Two undriven wheels help carry a gantry carriage along flat stainless rails 70 mm wide, in a damp hall; with two per machine, 40 are needed a year. The fixed 25 mm axle lies 70 mm above the rail, and there are 89 mm between the plates that hold it. Spacer rings on the axle, 4 mm long toward the middle of the carriage and 38.7 mm long on the outer side, bear on the bearings' inner rings and keep the wheel on the rail. Each wheel carries up to 6 kN at 0.5 m/s and turns on two sealed 6205 bearings (25 x 52 x 15 mm), whose inner rings stand still. Separate rollers guide the carriage sideways. The rails are of stainless steel 304, and the wheels run over their sunk screws, which sit in countersinks 13.5 mm across.

Since other rollers do the guiding, the wheel needs no flange and can be a plain cylinder, 140 mm across to suit the axle height. I turn it from C45 and zinc-plate it against the damp.

It is 46 mm wide with 2 mm chamfers, so 42 mm bear on the rail. The contact pressure is 0.418 x √(6,000 x 206,000 / (42 x 70)) = 271 MPa. Over a countersink only 42 - 13.5 = 28.5 mm bear, which raises it to 329 MPa. The stainless rail can bear that, though with little to spare: 304 yields at 190 MPa, and under a line contact only from about 1.8 times that, 340 MPa.

The load travels round the outer rings, so these must not creep. Each seat is bored 0.02 mm under 52 mm for a press fit, 15 mm deep, one from each side. The seats must be plugged while the wheel is plated: 8 µm of zinc on the wall would take 0.016 mm off the bore, and a grip of 0.036 mm would use up the bearings' clearance. A shoulder with a 46 mm bore stands between them and keeps the bearing middles 31 mm apart, which steadies the wheel against tipping. Each bearing takes about 3 kN.

CAD program (build123d, mm):

```python
"""Idle wheel."""

from build123d import *

B6205 = (25, 33.6, 52, 15)
LEAD = 0.5  # lead-in chamfer
SEAT_GRIP = 0.02
WHEEL_D = 140
WHEEL_W = 46


def outline(*corners):
    """A face through (x, y) or (x, y, radius)."""
    with BuildSketch() as face:
        with BuildLine():
            Polyline(*[c[:2] for c in corners], close=True)
        make_face()
        for x, y, radius in (c for c in corners if len(c) == 3):
            fillet(face.vertices().sort_by_distance((x, y, 0))[0], radius)
    return Face(face.face().outer_wire()) if face.face().normal_at().Z > 0 else -face.face()


def turned(*points):
    """Half a section about z, through (diameter, z)."""
    return Plane.XZ * outline(*[(d / 2, z) for d, z in points])


def wheel_section(diameter, width, grip):
    """A wheel with a seat for a 6205 bearing on each side."""
    seat, deep, c = B6205[2] - grip, B6205[3], LEAD
    return turned((seat + 2 * c, 0), (diameter - 4, 0), (diameter, 2), (diameter, width - 2), (diameter - 4, width), (seat + 2 * c, width), (seat, width - c), (seat, width - deep), (seat - 6, width - deep), (seat - 6, deep), (seat, deep), (seat, c))


with BuildPart() as wheel:
    revolve(wheel_section(WHEEL_D, WHEEL_W, SEAT_GRIP))

result = wheel.part
```
